At the end of lowering, an enlarged last link comes up the slack side of a hoist's chain. It must lift this part off a sensor, then press it against a stop block.

Datum: the centre of the stop block's opening, with the chain at x = 1.8; x away from the chain wheel, y across the rail, mm.

- Chain: 10 mm wire, links 34 wide, alternately along x and y; all must pass freely.
- Last link: 13 mm wire, 45 wide along y, with half-round ends; it must not pass.
- Guides: two shoulder screws, 5 mm, at (20, ±18). Their M4 threads are 6 long after a 2 mm neck, and may not stick out below.
- Stop block: flat, 8 above the part at rest, with an opening for the chain whose mouth reaches to y = ±21.5.
- Sensor: 12 mm inductive, range 5, face at y = −26, centred at x = −34 and 1 above the part's underside.
- Worst blow estimated at 25.5 kN.
- Wet, dusty. 40 a year.

The opening decides everything here: a cross that lets ordinary links through and catches the last one. The arm along y is 37 long, so a 34 link has 1.5 mm each side while the 45 link lands on both ends. The arm along x is a looser 51 × 20, as it stops nothing.

The part is laser-cut from 8 mm S690QL. That thickness takes the screws' 2 mm neck and 6 mm thread exactly, so they end flush below. The stop block takes a blow's upward push, with little bending of the plate. But the last link's round end sinks 9.7 mm into the arm and wedges it open: it touches 18.5 mm out and 12.8 mm above the centre of its curve, so 12.75 kN a side pushes the arm's ends apart with up to 12.75 × 18.5 / 12.8 = 18 kN. That decides the steel: in S355 the plate would give way at about 15 kN, while in S690QL it holds about 29 kN at the same 8 mm. The laser leaves a hard edge on this steel, so the two M4 holes are drilled before they are tapped.

The main body is 74 × 49. Its edge stands 1.5 mm from the sensor, well within range, and runs past it to x = −42. Round the cross, lobes widen the plate to 65. They leave 14 mm of metal beyond each end of the catching arm, where the body alone would leave 6.

The model, in CadQuery:

```python
"""Slack striker. Lies round the chain's slack side under the stop block, where the last link lifts it; z = 0 is its underside"""

import cadquery as cq

STRIKER_SPAN = (-42, 32)
STRIKER_W = 49
STRIKER_LOBES = (40, 65)
STRIKER_T = 8  # of S690QL; in S355 the end link would wedge the cross open
SLACK_CROSS = [(26, 37), (51, 20)]  # it must stop the end link, and its fall carries no load
STRIKER_PINS = [(20, -18), (20, 18)]
STRIKER_THREAD = 4
CHAIN_D = 10


def rounded_plate(length, width, radius):
    return (
        cq.Workplane("XY")
        .box(length, width, STRIKER_T, centered=(True, True, False))
        .edges("|Z")
        .fillet(radius)
    )


striker = rounded_plate(STRIKER_SPAN[1] - STRIKER_SPAN[0], STRIKER_W, 2).translate(
    (sum(STRIKER_SPAN) / 2, 0, 0)
)
striker = striker.union(
    cq.Workplane("XY").slot2D(*STRIKER_LOBES[::-1], angle=90).extrude(STRIKER_T)
)
for size in SLACK_CROSS:
    striker = striker.cut(rounded_plate(*size, CHAIN_D / 2))
striker = striker.cut(
    cq.Workplane("XY").pushPoints(STRIKER_PINS).circle(STRIKER_THREAD / 2).extrude(STRIKER_T)
)  # M4

result = striker
```
